Air enters a lift motor through openings in its base cover, and this screen must keep out a 2.5 mm probe while choking the flow as little as possible. About the motor's axis, it lies on the cover's flat inner face inside a 141.6 mm skirt, with 0.4 mm of room to the carrier's arms; it serves four openings from 47 to 101.5 mm diameter between 11 mm spokes at 0, 90, 180 and 270°, and eleven from 109 to 139.5 mm between 3 mm ribs every 30°. A carrier land, 43 mm across with four 9 mm pads on a 50 mm circle at the spokes and 2.25 mm inner corners, must reach the cover through it, as must four M3 screws on 80 mm at the spokes and a grommet whose flange overlaps by 0.8 mm a slot at 45°, 19 mm wide from 114 to 134 mm diameter; the yearly need is 500.

One flat sheet of 304 stainless, 0.3 thick, resists rain. It is bonded to the cover, so it needs no screws of its own. A sheet of 0.4 would fill the room given and leave the adhesive none: a film of 0.05 mm on the spokes, under the carrier's arms, would hold the carrier's land 0.05 mm off the cover. At 0.3 the sheet leaves 0.1 mm for the film and its own tolerance.

Round 1.5 mm holes in staggered rows at 2 mm pitch stop the probe and leave 51% open. The 0.5 mm webs are wider than the sheet is thick, which suits punching. Only places behind an opening are punched, its rounded corners taken as square; elsewhere the sheet stays solid for the adhesive, with at least 0.5 mm at the rim.

The outside is 141.2, for 0.2 a side in the skirt. The eye follows the carrier's land with 0.2 to spare, so the screen stays out of the joint that the airframe screws clamp. The screw holes are 3.4. Round the lead slot the sheet stands back 1 mm, which clears the grommet's flange by 0.2.

At 500 a year a turret press makes it with standard punches, and it is blackened afterwards.

The model, in CadQuery:

```python
"""Mesh."""

import functools
import math
import cadquery as cq

CLEARANCE = {2: 2.4, 3: 3.4, 4: 4.5, 6: 6.6}  # ISO 273 medium
SPOKES, SPOKE_W = 4, 11
MOUNT_PCD = 50
COVER_SCREW_PCD = 80
VENT_IN_D = 47
VENT_OUT_D = 101.5
SECTORS = 12
WINDOW_IN_D = 109
WINDOW_OUT_D = 139.5
RIB_W = 3
SLOT_ANGLE, SLOT_W, SLOT_IN_D, SLOT_OUT_D, SLOT_R = 45, 19, 114, 134, 2
SCREW_M = 3
MESH_HOLE, MESH_PITCH = 1.5, 2
MESH_T, MESH_D, MESH_RIM, MESH_PLAY, MESH_SETBACK = 0.3, 141.2, 0.5, 0.2, 1  # 0.1 thinner than its room, for the adhesive
LAND_D = 43
PAD_D = 9
BAY_R = 2.25


def polar(r, angle):
    return r * math.cos(math.radians(angle)), r * math.sin(math.radians(angle))


def lead_slot(play=0.0):
    sector = (
        cq.Workplane("XY")
        .box(SLOT_OUT_D / 2, SLOT_W + 2 * play, MESH_T, centered=(True, True, False))
        .translate((SLOT_OUT_D / 2, 0, 0))
        .rotate((0, 0, 0), (0, 0, 1), SLOT_ANGLE)
    )
    return (
        cq.Workplane("XY")
        .circle(SLOT_OUT_D / 2 + play)
        .circle(SLOT_IN_D / 2 - play)
        .extrude(MESH_T)
        .intersect(sector)
        .edges("|Z")
        .fillet(SLOT_R + play)
    )


VENT_ANGLES = [k * 360 / SPOKES for k in range(SPOKES)]
WINDOW_ANGLES = [k * 360 / SECTORS for k in range(SECTORS) if k != SLOT_ANGLE * SECTORS // 360]


@functools.cache
def mesh_holes():
    """Centres of the holes behind the openings, row by row. Rounded corners are taken as square, so a few holes there are blind."""
    row_step, reach = MESH_PITCH * math.sin(math.radians(60)), MESH_D / 2 - MESH_RIM - MESH_HOLE / 2
    lap, span = MESH_HOLE / 2, range(-int(reach / row_step), int(reach / row_step) + 1)
    margin = MESH_PLAY + MESH_RIM + lap

    def behind(x, y, inner_d, outer_d, count, web, angles):
        r, (k, past) = math.hypot(x, y), divmod(math.degrees(math.atan2(y, x)) % 360, 360 / count)
        from_web = r * math.sin(math.radians(min(past, 360 / count - past)))
        return k * 360 / count in angles and inner_d / 2 - lap < r < min(outer_d / 2 + lap, reach) and from_web > web / 2 - lap

    pads = [polar(MOUNT_PCD / 2, angle) for angle in VENT_ANGLES]
    lattice = [(i * row_step, (j + i % 2 / 2) * MESH_PITCH) for i in span for j in span]
    lattice = [p for p in lattice if math.hypot(*p) > LAND_D / 2 + margin and all(math.dist(p, pad) > PAD_D / 2 + margin for pad in pads)]
    return [p for p in lattice if behind(*p, VENT_IN_D, VENT_OUT_D, SPOKES, SPOKE_W, VENT_ANGLES)
            or behind(*p, WINDOW_IN_D, WINDOW_OUT_D, SECTORS, RIB_W, WINDOW_ANGLES)]


def carrier_land(play=0.0):
    """It reaches through an eye in the mesh, so that the mounting screws clamp carrier and cover metal to metal."""
    pads = (
        cq.Workplane("XY")
        .polarArray(MOUNT_PCD / 2, 0, 360, SPOKES)
        .circle(PAD_D / 2 + play)
        .extrude(MESH_T)
    )
    return (
        cq.Workplane("XY")
        .circle(LAND_D / 2 + play)
        .extrude(MESH_T)
        .union(pads)
        .edges("|Z")
        .filter(lambda e: math.hypot(e.Center().x, e.Center().y) < MOUNT_PCD / 2)
        .fillet(BAY_R - play)
    )


def mesh_blank():
    return (
        cq.Workplane("XY")
        .circle(MESH_D / 2)
        .polarArray(COVER_SCREW_PCD / 2, 0, 360, SPOKES)
        .circle(CLEARANCE[SCREW_M] / 2)
        .extrude(MESH_T)
        .cut(carrier_land(MESH_PLAY))
        .cut(lead_slot(MESH_SETBACK))
        .faces("<Z")
        .val()
    )


blank = mesh_blank()
holes = [cq.Wire.makeCircle(MESH_HOLE / 2, cq.Vector(x, y, 0), cq.Vector(0, 0, 1)) for x, y in mesh_holes()]
face = cq.Face.makeFromWires(blank.outerWire(), [*blank.innerWires(), *holes])
mesh = cq.Solid.extrudeLinear(face, cq.Vector(0, 0, MESH_T))

result = cq.Workplane(obj=mesh)
```
